This is the curved side wall of a fan casing on the roof of a mist collector, 60 a year. Take the fan's axis as datum, with x to the right and y to the rear. The wheel is 524 mm in diameter and turns anticlockwise seen from above. The wall stands between the roof and a flat cover 410 above it, and helps to carry the cover with a fan unit of about 130 kg. Air leaves toward -x through a flat grille at x = -565, which spans y = 55 to 650. A flat plate at y = 55 closes the side of the mouth, from the grille to the wall. The roof reaches 697 from the axis on every side.

The wall should open out toward the mouth, where it ends. A true spiral needs a changing radius, so I build it from three arcs that a shop can roll: 220 for the tongue, 515 for the front half and 590 for the rear quarter, with 10 mm flats between them and a straight run to the grille.

From the wheel's rim, the inside gap is about 200 at the left and the front, 297 at the right and 385 at the rear. Round the left the wall doesn't open out: from 14° before it to midway between left and front the gap narrows from 210 to 181, because the front arc's centre lies 69 off the axis. There only 28% of the rim has fed the channel, against 90% at the rear, while the gap is 47% of the rear's, so the air is still slower than at the rear and I accept the narrowing. At the tongue's tip it is 69, 13% of the wheel's diameter.

It is one strip of 3 mm S235, about 3.5 m long and 410 high, laser cut and rolled. A single strip has no joints round the wheel, and its straight edges weld directly to roof and cover. It is coated with the roof.

The part in build123d (millimetres):

```python
"""Scroll."""

from build123d import *

WALL = 3
SCROLL_H = 410
SCROLL_FLAT = 10
SCROLL_X, SCROLL_Y, SCROLL_R, REAR_R = 47, 50, 515, 590
TONGUE_R, TONGUE_ARC = 220, 105
REAR_X, REAR_Y = SCROLL_X + SCROLL_R - REAR_R, SCROLL_Y + SCROLL_FLAT
MOUTH_X = -565
MOUTH_BACK = REAR_Y + REAR_R

with BuildPart() as part:
    with BuildSketch():
        with BuildLine():
            ends = []
            for inset in (0, WALL):
                tongue = CenterArc((SCROLL_X - SCROLL_R + TONGUE_R, REAR_Y), TONGUE_R - inset, 180 - TONGUE_ARC, TONGUE_ARC)
                front = CenterArc((SCROLL_X, SCROLL_Y), SCROLL_R - inset, 180, 180)
                rear = CenterArc((REAR_X, REAR_Y), REAR_R - inset, 0, 90)
                Line(tongue @ 1, front @ 0)
                Line(front @ 1, rear @ 0)
                ends.append((tongue @ 0, Line(rear @ 1, (MOUTH_X, MOUTH_BACK - inset)) @ 1))
            for outside, inside in zip(*ends):
                Line(outside, inside)
        make_face()
    extrude(amount=SCROLL_H)

result = part.part
```
